This disc is the first of two that drive an engine's compressor at 26,300 rpm, in gas of 840 °C. Positions run aft from the turbine shaft's flange.

- Carry 48 separate blades of 12.6 g, centred at 91 mm radius, with their middle at 10 mm. Their roots reach 7.9 mm below an 86 mm radius, with lobes 6.3 and 4.9 mm wide.
- A 1 mm plate on each face, from 69 to 86 mm radius, retains them and hangs on them at speed. Three 3 mm rivets at 74 mm radius hold the plates.
- The shaft has a 36 mm centring bore, 3.5 mm deep. The second wheel bears at 30 mm, with a 36.03 mm pilot 3 mm long.
- Six M8 screws on a 62 mm circle clamp both wheels, whose torque is 566 N m. A 16 mm bolt passes the centre.
- Limit the gas leak through a fixed bore of 78.6 mm, from 23 to 37 mm.
- Yearly need: 24.

Each blade pulls with 0.0126 × 2,754² × 0.091 = 8.7 kN, and the rim must hold 48 of them while hot. I turn the disc from nickel alloy 625 and wire-cut the fir-tree slots. Their two pairs of lobes share the pull.

The posts between the slots carry the whole pull at the lower lobes, where they measure 5.4 × 14 mm. With 3 kN from the post itself and 1.7 kN from the blade plates the stress is 13,400 / 75.5 = 177 MPa. Creep at this stress is to be tested.

Sharp corners in the slots would multiply this stress and start cracks in the posts. A radius of 0.5 mm at every corner eases the peak, and leaves the posts as wide at their narrowest. Sharp lobes would foul these corners by 0.03 mm, so I ask the blades' designer for the same radius on the lobes.

The rim is 14 mm wide. A hollow in each face takes the web to about 8 mm and ends at 69 mm radius, so the blade plates lie flat.

The front pilot is 36.03 mm, pressed into the shaft's 36 mm bore. The wheel runs hotter than the shaft, so the fit tightens. The rear has a like bore for the second wheel.

The 78 mm hub runs 0.3 mm inside the fixed bore, with two grooves that slow the leak.

The part in build123d (millimetres):

```python
"""Turbine wheel 1. X runs aft, and the face of the turbine shaft's flange lies at x = 19."""

from build123d import *

PILOT_GRIP = 0.03  # on the diameter of the pilots that centre the rotors' discs
LEAD_IN = 0.5
WHEELS = {1: (29, 88, 112, 48, 19, 49), 2: (69, 86, 120, 44, 49, 79), 3: (134, 84, 135, 40, 121, 139)}
RIM_WIDTHS = {1: 14, 2: 14, 3: 18}
PLATFORM = 2
RIM_DEPTH = 19
RIVET_D = 3
RIVETS = 3
FIR_TREE = [(2, -1), (2, 1), (3.2, 2.2), (3.2, 3), (1.5, 4), (1.5, 4.8), (2.5, 5.8), (2.5, 6.6), (1.2, 8)]
FIR_TREE_FILLET = 0.5  # at the corners of the slots, against cracks, and of the blades' lobes
WHEEL_HUB_R, PILOT_D, POWER_PILOT_D, PILOT_LENGTH = 39, 36, 30, 3
LABYRINTH_XS, LABYRINTH_GROOVE = {1: (43, 45.5), 2: (51, 53.5), 3: ()}, 1.5
WHEEL_BOLTS, POWER_WHEEL_BOLTS = (31, 6, 0), (28, 6, 0)
TIE_D = 16
UP = (Align.CENTER, Align.CENTER, Align.MIN)
DOWN = (Align.CENTER, Align.CENTER, Align.MAX)
AFT, FORE = 1, -1


def axial(x, y=0, z=0, way=AFT):
    """A place whose Z points along the shaft."""
    return Pos(x, y, z) * Rot(0, 90 * way, 0)


def clocks(number, first=0):
    return [first + k * 360 / number for k in range(number)]


def bolt_circle(x, circle, way):
    r, number, first = circle
    return [Rot(a, 0, 0) * axial(x, 0, r, way) for a in clocks(number, first)]


def outline(points, plane=Plane.XY):
    """A polygon; a third number rounds its corner."""
    with BuildSketch(plane) as sketch:
        Polygon(*[p[:2] for p in points], align=None)
        for u, v, radius in (p for p in points if len(p) == 3):
            fillet(sketch.vertices().sort_by_distance((u, v, 0))[0], radius)
    return sketch.sketch


def across(x):
    """The plane across the shaft at x: its axes are y and z."""
    return Plane.YZ.offset(x)


def steps(start, sizes, lead=LEAD_IN):
    """A shaft from (diameter, end) steps, with a lead-in at each corner that stands out; a negative lead gives a bore."""
    beyond = 0 if lead > 0 else float("inf")
    radii = [beyond, *(d / 2 for d, _ in sizes), beyond]
    ends = [start, *(end for _, end in sizes)]
    section = []
    for before, r, after, x0, x1 in zip(radii, radii[1:], radii[2:], ends, ends[1:]):
        section += [(x0, r - lead), (x0 + abs(lead), r)] if (r - before) / lead > 1 else [(x0, r)]
        section += [(x1 - abs(lead), r), (x1, r - lead)] if (r - after) / lead > 1 else [(x1, r)]
    return section


def closed(outside, inside=None):
    """The section between an outside and a bore, or the axis."""
    return [*outside, *reversed(inside or [(outside[0][0], 0), (outside[-1][0], 0)])]


def turn(section, mode=Mode.ADD, z=0):
    """Revolves a section about X, or about a line z above it."""
    revolve(outline(section, Plane.XY.offset(z)), Axis((0, 0, z), (1, 0, 0)), mode=mode)


def ring(x0, x1, r0, r1, mode=Mode.ADD, z=0):
    turn([(x0, r0), (x1, r0), (x1, r1), (x0, r1)], mode, z)


class Holes:
    """Like holes that run against the Z of their places; a spot face clears what stands above them."""
    def __init__(self, places, d, depth, kind="drill", pitch=0, sink=0):
        self.places, self.d, self.depth = places, d, depth
        self.kind = kind  # drill, ream, bore, tap or spot
        self.pitch = pitch
        self.sink = sink  # diameter of a countersink

    @property
    def core_depth(self):
        return self.depth + 2 * self.pitch


def cut_holes(table):
    bores = []
    for holes in table:
        with BuildPart(mode=Mode.PRIVATE) as hole:
            Cylinder(holes.d / 2, holes.depth, align=UP if holes.kind == "spot" else DOWN)
            if holes.kind == "tap":
                Cylinder((holes.d - holes.pitch) / 2, holes.core_depth, align=DOWN)
            if holes.sink:
                Cone(0, holes.sink / 2, holes.sink / 2, align=DOWN)
        bores += [place * hole.solid() for place in holes.places]
    add(bores, mode=Mode.SUBTRACT)


def grooves(table):
    """Grooves round a shaft along X, each from its ends and the radius of its floor."""
    for x0, x1, r in table:
        ring(x0, x1, r, r + 3, Mode.SUBTRACT)


def wheel_section(stage):
    """Outside and bore of a turbine disc. Its pilot is pressed into a cooler piece, and so tightens with heat."""
    x, rim, _, _, x0, x1 = WHEELS[stage]
    half, edge, pilot = RIM_WIDTHS[stage] / 2, rim - PLATFORM, (PILOT_D + PILOT_GRIP) / 2
    if stage == 3:
        return [(x0, WHEEL_HUB_R), (x - half, WHEEL_HUB_R), (x - half, edge), (x + half, edge)], [(x0, 0), (x + half, 0)]
    outside = [(x0 - PILOT_LENGTH, pilot), (x0, pilot), (x0, WHEEL_HUB_R), (x - half, WHEEL_HUB_R), (x - half, edge), (x + half, edge),
               (x + half, WHEEL_HUB_R), (x1, WHEEL_HUB_R)]
    bore = [(TIE_D + 0.2, x1 - PILOT_LENGTH - 0.5), (PILOT_D, x1)] if stage == 1 else [(TIE_D + 0.2, x1)]
    return outside, steps(x0 - PILOT_LENGTH, bore, -LEAD_IN)


FLANGE_RECESS = (WHEELS[3][5], WHEELS[3][0] + RIM_WIDTHS[3] / 2, (POWER_PILOT_D + PILOT_GRIP) / 2, WHEEL_HUB_R - 2)


def web_recess(stage):
    """The hollow in each face of a turbine disc, as (depth, radius)."""
    rim_r = WHEELS[stage][1] - RIM_DEPTH
    return [(0, WHEEL_HUB_R + 8), (RIM_WIDTHS[stage] / 2 - 3.5, rim_r - 7, 8), (0, rim_r)]


def fir_tree(stage, play=0):
    """The outline of a slot, or of the root in it, as (y, z, radius); its mouth lies beyond the disc's edge and has no radius."""
    mouth, *corners = [(half - play, WHEELS[stage][1] - PLATFORM - min(depth, FIR_TREE[-1][1] - 2 * play)) for half, depth in FIR_TREE]
    side = [mouth, *((*p, FIR_TREE_FILLET) for p in corners)]
    return side + [(-p[0], *p[1:]) for p in reversed(side)]


def rivet_places(stage, x):
    _, rim, _, number, _, _ = WHEELS[stage]
    return bolt_circle(x, (rim - RIM_DEPTH + 5, RIVETS, 180 / number), AFT)


def wheel_holes(stage):
    x, _, _, _, x0, x1 = WHEELS[stage]
    return [Holes(bolt_circle(x1, POWER_WHEEL_BOLTS if stage == 3 else WHEEL_BOLTS, AFT), 8.1, x1 - x0, "ream"),
            Holes(rivet_places(stage, x + RIM_WIDTHS[stage] / 2), RIVET_D + 0.1, RIM_WIDTHS[stage])]


stage = 1

x, number, half = WHEELS[stage][0], WHEELS[stage][3], RIM_WIDTHS[stage] / 2
with BuildPart() as wheel:
    turn(closed(*wheel_section(stage)))
    for way in (FORE, AFT):
        turn([(x + way * (half - p[0]), *p[1:]) for p in web_recess(stage)], Mode.SUBTRACT)
    if stage == 3:
        ring(*FLANGE_RECESS, Mode.SUBTRACT)
    grooves([(at, at + LABYRINTH_GROOVE, WHEEL_HUB_R - LABYRINTH_GROOVE) for at in LABYRINTH_XS[stage]])
    cut_holes(wheel_holes(stage))
    slot = outline(fir_tree(stage)[::-1])
    with BuildSketch(across(x - half)) as slots:
        with PolarLocations(0, number):
            add(slot)
    extrude(slots.sketch, 2 * half, dir=(1, 0, 0), mode=Mode.SUBTRACT)

result = wheel.part
```
